- Two of these sit under a small quadcopter's bottom plate, one fore and one aft, and keep a soft 38 g battery pack off the screw heads. A strap pulls the pack up against them.
- Datum: centre of the plate's underside, y toward the tail.
- Screw heads 3.5 across and 1.2 high at (±10, ±10).
- Aft: a cable tie crosses from y = 27.2 to 29.8. Without its arms the plate is 14.8 wide at y = 16.3 and 8.3 at y = 26.8; the arms carry it out past x = ±13 from about y = 10 to 20.
- Fore: an opening starts at y = −29.
- Load: 60 N pressing the craft down on its pack.
- Dry indoor use; 6,000 a year.

Soft cells need a yielding support that can't shift, so the pad is cut from self-adhesive rubber sheet on a steel-rule die. One outline serves both ends.

At 3 mm thick it leaves 1.8 mm between screw heads and pack. The shape is a T. The 26 × 4 mm bar lies just past the two screw heads and keeps the pack from rocking sideways. The tongue runs to 14.5 mm from the bar's edge beside the heads and narrows from 8 to 6 mm, so it stays on the tapering tail and ends short of the cable tie.

The area is about 175 mm². If one pad took all 60 N, the pressure would be 0.34 MPa and the rubber would give about 0.3 mm, so the heads stay clear. Corners are rounded to 1.5 mm.

The part in build123d (millimetres):

```python
"""Battery pad. The origin is the middle of the bar's edge beside the screw heads, on the pack's side, 12.3 mm fore or aft of the plate's centre; y runs along the tongue, z up to the plate."""

from build123d import *

PAD_T = 3  # keeps the pack's soft cells off the screw heads
PAD_W = 26
PAD_BAR = 4
PAD_L = 14.5
PAD_TONGUE = (8, 6)
PAD_R = 1.5


def both_sides(half):
    """An outline from the points of its +x half, listed from the tongue's end to the bar."""
    return [(-x, y) for x, y in half] + half[::-1]


def pad_outline():
    return both_sides([(PAD_TONGUE[1] / 2, PAD_L), (PAD_TONGUE[0] / 2, PAD_BAR), (PAD_W / 2, PAD_BAR), (PAD_W / 2, 0)])


with BuildPart() as pad:
    with BuildSketch() as outline:
        Polygon(*pad_outline(), align=None)
        fillet(outline.vertices(), PAD_R)
    extrude(amount=PAD_T)

result = pad.part
```
